Above the liquid door of a disinfection robot, a front cover has to carry the emergency stop and carry the door's raised face up into the round body. Measured from the body's axis and the floor, the door ends at 869 mm, is 246 wide, and stands 252 forward in the middle, about 237 at 93 either side and flush with the 240 mm body radius at its edges; side shells start 126 from the middle and end at 1055 with R36 corners, a collar continues beyond 164, and the round shoulder starts at 1075. The stop is a 22 mm switch centred at 989, with a 40 mm head standing 39 off its seat, which may project at most 20 mm from the face and takes a 130 N blow; 300 covers a year, wiped daily with peroxide, are carried by decks at 884 and 1043, each through a separate ABS rib, 10 mm high, that is bonded behind the cover and screwed down to the deck.

This face changes from the door's crowned section to a plain cylinder, so bent sheet can't make it. I vacuum form it in ABS with a 3 mm wall, then rout the flanks and the switch hole.

It runs from 871 to 1074.5 mm. The raised section starts to fade at 1000 and is almost gone at the top, where it meets the shoulder. Below 1055.5 it is 246 wide like the door; above, two ears reach 164 either side, over the shells, with R30 inner corners.

The switch sits in a dish whose floor is 226 mm forward of the axis. Its head therefore ends at 265, about 13 mm proud of the face: easy to hit with a palm, hard to catch in passing. The floor has 25 mm radius and the sides flare outward, which leaves room for fingers to turn the head and lets the form release. The hole is 22.3 mm.

The part in CadQuery (millimetres):

```python
"""Fascia."""

import math
import cadquery as cq

WALL = 3
SEAM = 0.5
BASE_R = 282
BODY_R = 240
DOOR_X = 123
DOOR_FACE = [(-160, 166), (-93, 239, 30), (0, 260, 330), (93, 239, 30), (160, 166)]  # across, and forward of the centre
DOOR_FOOT_Z, FASCIA_FADE_Z = (385, 455), (1000, 1078)  # where the raised face runs out into the body
SCOOP_Z, SCOOP_X, SCOOP_DEEP, SCOOP_BLEND = (580, 674), (90, 116), 8, 26
FASCIA_Z, FASCIA_X = (871, 1075), 164
STOP_Z, STOP_Y, STOP_DISH, STOP_HOLE = 989, -226, (25, 33), 22.3  # hole: IEC 60947-5-1, 22 mm
SHELL_TOP_Z = 1055
SHELL_CORNER = 36


def sampled(points):
    """Points along an open line with rounded corners."""
    spots = [cq.Vector(p[0], p[1]) for p in points]
    edges, start = [], spots[0]
    for k in range(1, len(spots) - 1):
        here, r = spots[k], points[k][2]
        back, on = (spots[k - 1] - here).normalized(), (spots[k + 1] - here).normalized()
        half = back.getAngle(on) / 2
        first, last = here + back * (r / math.tan(half)), here + on * (r / math.tan(half))
        middle = here + (back + on).normalized() * (r / math.sin(half) - r)
        edges += [cq.Edge.makeLine(start, first), cq.Edge.makeThreePointArc(first, middle, last)]
        start = last
    edges.append(cq.Edge.makeLine(start, spots[-1]))
    return [edge.positionAt(k / 16).toTuple()[:2] for edge in edges for k in range(17)]


DOOR_SPOTS = sampled(DOOR_FACE)


def height_of(spots, u):
    """v at u on an open line whose u rises."""
    a, b = next((a, b) for a, b in zip(spots, spots[1:]) if a[0] <= u < b[0])
    return a[1] + (b[1] - a[1]) * (u - a[0]) / (b[0] - a[0])


def ease(value, start, end):
    """Rises smoothly from 0 at start to 1 at end."""
    t = min(max((value - start) / (end - start), 0), 1)
    return t * t * (3 - 2 * t)


def steps(start, end, count):
    return [start + (end - start) * k / count for k in range(count + 1)]


def front_depth(x, z):
    """How far door and fascia stand forward of the centre."""
    plain = math.sqrt(BODY_R**2 - x * x)
    raised = max(height_of(DOOR_SPOTS, x) - plain, 0) if abs(x) < DOOR_FACE[-1][0] else 0
    scoop = ease(x, *SCOOP_X) * ease(z, SCOOP_Z[0], SCOOP_Z[0] + SCOOP_BLEND) * ease(z, SCOOP_Z[1], SCOOP_Z[1] - SCOOP_BLEND)
    return plain + raised * ease(z, *DOOR_FOOT_Z) * ease(z, *FASCIA_FADE_Z[::-1]) - SCOOP_DEEP * scoop


def front_inside(x, z, inset):
    """The same for the face that lies a wall's thickness behind."""
    u = v = 0
    for _ in range(4):
        normal = (front_depth(x + u - 1, z + v) - front_depth(x + u + 1, z + v), front_depth(x + u, z + v - 1) - front_depth(x + u, z + v + 1), 2)
        u, v, w = (part * inset / math.hypot(*normal) for part in normal)
    return front_depth(x + u, z + v) - w


def front_form(half, heights, inset=0, back=150):
    """The solid behind the door's or the fascia's face."""
    across, sections = steps(-half, half, round(half / 3)), []
    for z in steps(*heights, round((heights[1] - heights[0]) / 10)):
        spots = [cq.Vector(x, -front_inside(x, z, inset), z) for x in across]
        rear = [spots[-1], cq.Vector(half, -back, z), cq.Vector(-half, -back, z), spots[0]]
        sections.append(cq.Wire.assembleEdges([
            cq.Edge.makeSpline(spots, parameters=across),
            *(cq.Edge.makeLine(a, b) for a, b in zip(rear, rear[1:])),
        ]))
    return cq.Workplane(obj=cq.Solid.makeLoft(sections))


def front_room(half, heights):
    return front_form(half + 6, (heights[0] - 6, heights[1] + 6), WALL, 140)


def stop_dish(grown):
    lean = math.atan2(STOP_DISH[1] - STOP_DISH[0], 24)
    out, up = math.sin(lean), math.cos(lean)
    k = math.tan((math.pi / 2 - lean) / 2)
    bend = (6 + grown) * k
    corner = STOP_DISH[0] + grown * k
    end = (STOP_DISH[1] + grown * up + 10 * out, 24 - grown * out + 10 * up)
    return (
        cq.Workplane(cq.Plane(origin=(0, STOP_Y, STOP_Z), xDir=(1, 0, 0), normal=(0, 0, -1)))
        .moveTo(0, -grown)
        .lineTo(corner - bend, -grown)
        .tangentArcPoint((corner + bend * out, -grown + bend * up), relative=False)
        .lineTo(*end)
        .lineTo(0, end[1])
        .close()
        .revolve(360, (0, 0), (0, 1))
    )


corner_r = SHELL_CORNER - 6
edge_z = SHELL_TOP_Z + SEAM
beside = (
    cq.Workplane("XZ")
    .moveTo(DOOR_X, FASCIA_Z[0] - 10)
    .lineTo(DOOR_X, edge_z - corner_r)
    .tangentArcPoint((DOOR_X + corner_r, edge_z), relative=False)
    .lineTo(FASCIA_X + 10, edge_z)
    .lineTo(FASCIA_X + 10, FASCIA_Z[0] - 10)
    .close()
    .extrude(BASE_R)
)
stop_hole = cq.Workplane("XZ").center(0, STOP_Z).circle(STOP_HOLE / 2).extrude(BASE_R)

# the dish's rim in the front face
rim = cq.selectors.BoxSelector((-40, STOP_Y - 34, STOP_Z - 40), (40, STOP_Y - 19, STOP_Z + 40))

fascia = (
    front_form(FASCIA_X, (FASCIA_Z[0], FASCIA_Z[1] - SEAM))
    .cut(stop_dish(0))
    .edges(rim)
    .fillet(WALL + SEAM)
    .cut(front_room(FASCIA_X, FASCIA_Z).cut(stop_dish(WALL)))
    .cut(beside)
    .cut(beside.mirror("YZ"))
    .cut(stop_hole)
)

result = fascia
```
